This is the moving table of a small air slide; it carries a 4 kg tool on a preloaded roller guide. Datum: middle of the work face's front edge, y back, z toward the body, whose underside passes at z 16.

- Tool: M5 threads at x ±17.5, y 11 and 46; 5 mm pin hole and slot at x 0, same y.
- Two steel guides, 68 x 10.8 x 9.5 mm, seated at z 6 with backs at x ±22; M4 screws at x ±17.5, y 24 and 56. One must be pressed inward at roller height, z 10.5.
- End plate: M5 at x ±25.5, z 5.8.
- Stop block on the left, 20.9 x 12 mm, inner face at x −30, centred at y 39.5, z 9; M5 at ±5 mm along y; 1,100 N along y.
- Rear stop: 8 mm tip at x −27, z 9.5, also 1,100 N.
- M5 mounting screws with 8.5 mm heads pass at x 0, y 21 and 61.
- 3,000 a year.

The guides want a straight channel between two stiff walls, and that is an extrusion: 6063-T6, 62 mm wide and 76 mm long, milled and anodised. The deck is 6 mm thick. The tool's threads go right through it, so tool screws may reach 6 mm before they touch the guides.

The channel is 44.2 mm wide, 0.2 mm more than the guides need. One guide lies against the left wall, and two M4 set screws in the right wall press the other inward.

The left wall is 9 mm thick, so the rear stop's tip meets solid metal. The stop block lies in a seat 1 mm deep, whose flank takes the knock at 1,100 / (1 × 12) = 92 MPa and spares the screws the shear. A strip 22 mm wide down the middle of the work face is relieved by 0.5 mm, so a tool bears on the two outer lands. Two 10 mm holes pass the mounting screws.

The model, in CadQuery:

```python
"""Table. Origin: the middle of the work face's front edge."""

import cadquery as cq

EDGE = 0.3  # broken edges
MOUTH = 0.2  # chamfer at plain holes
PITCH = {3: 0.5, 4: 0.7, 5: 0.8, 6: 1, 10: 1}
THREAD_MOUTH = 0.4
PIN_D, PIN_SLOT, PIN_DEPTH = 5, 6, 5  # seats for ISO 2338 5 mm locating pins
PLATE_T = 10
PLATE_SCREWS = [(x, 5.8) for x in (-25.5, 25.5)]
BUMPER_HEAD_T = 2
MOUNT_YS = (19, 59)
TABLE_W, TABLE_L, TABLE_H, TABLE_T, TABLE_CORNER = 62, 76, 15.5, 6, 3
RELIEF_W, RELIEF_DEPTH = 22, 0.5
WORK_X, WORK_YS = 17.5, (11, 46)  # four M5 threads on a 35 mm square; the guides lie under them, 6 deep
GUIDE_SCREW_YS = (24, 56)
ACCESS_D, ACCESS_YS = 10, [y + BUMPER_HEAD_T for y in MOUNT_YS]  # over the mounting holes when the table is fully home
CHANNEL_X = 22
PRELOAD_GAP = 0.2
ROLLER_Z = 10.5  # level with the preload screws
BLOCK_L = 21
BLOCK_Y = 49.5
BLOCK_Z = 9
BLOCK_SEAT = 1
BLOCK_SCREW_YS = (-5, 5)
BLOCK_X = -TABLE_W / 2 + BLOCK_SEAT
END_THREAD = 9
DOWN = cq.Workplane("YX")  # points are (y, x)
FRONT = cq.Workplane("XZ")
LEFT = cq.Workplane("ZY", origin=(BLOCK_X, 0, 0))  # points are (z, y)
RIGHT = cq.Workplane("YZ", origin=(TABLE_W / 2, 0, 0))


def drill_depth(d, thread):
    """How deep the tap drill goes for a blind thread."""
    return thread + 1.5 * PITCH[d]


def tapped_hole(body, way, points, d, depth, blind=True):
    body = body.copyWorkplane(way).pushPoints(points).cskHole(d, d + 2 * THREAD_MOUTH, 90, depth)
    if blind:
        body = body.copyWorkplane(way).pushPoints(points).hole(d - PITCH[d], drill_depth(d, depth))
    return body


# The extruded channel of the table
table = (
    cq.Workplane("XY")
    .box(TABLE_W, TABLE_L, TABLE_H, centered=(True, False, False))
    .edges("|Y and <Z")
    .chamfer(TABLE_CORNER)
    .edges("|Y and >Z")
    .chamfer(EDGE)
    .cut(cq.Workplane("XY").box(RELIEF_W, TABLE_L, RELIEF_DEPTH, centered=(True, False, False)))
    .cut(
        cq.Workplane("XY")
        .box(2 * CHANNEL_X + PRELOAD_GAP, TABLE_L, TABLE_H, centered=False)
        .translate((-CHANNEL_X, 0, TABLE_T))
    )
)

table = tapped_hole(table, DOWN, [(y, x) for x in (-WORK_X, WORK_X) for y in WORK_YS], 5, TABLE_T, blind=False)
table = tapped_hole(table, DOWN, [(y, x) for x in (-WORK_X, WORK_X) for y in GUIDE_SCREW_YS], 4, TABLE_T, blind=False)
table = (
    table.copyWorkplane(cq.Workplane("YX", origin=(0, 0, RELIEF_DEPTH)))
    .pushPoints([(y, 0) for y in ACCESS_YS])
    .cskHole(ACCESS_D, ACCESS_D + 2 * MOUTH, 90, TABLE_T)
)

# locating hole and slot
table = (
    table.copyWorkplane(cq.Workplane("XY"))
    .moveTo(0, WORK_YS[0])
    .circle(PIN_D / 2)
    .moveTo(0, WORK_YS[1])
    .slot2D(PIN_SLOT, PIN_D, 90)
    .cutBlind(PIN_DEPTH)
)

table = tapped_hole(table, FRONT, PLATE_SCREWS, 5, END_THREAD)

# seat of the stop block
table = table.cut(
    cq.Workplane("XY")
    .box(2 * BLOCK_SEAT, BLOCK_L, TABLE_H)
    .translate((-TABLE_W / 2, BLOCK_Y - PLATE_T, TABLE_H / 2))
)
table = tapped_hole(
    table,
    LEFT,
    [(BLOCK_Z, BLOCK_Y - PLATE_T + y) for y in BLOCK_SCREW_YS],
    5,
    TABLE_W / 2 - CHANNEL_X,
    blind=False,
)

# preload screws
table = tapped_hole(table, RIGHT, [(y, ROLLER_Z) for y in GUIDE_SCREW_YS], 4, TABLE_W / 2 - CHANNEL_X, blind=False)

result = table
```
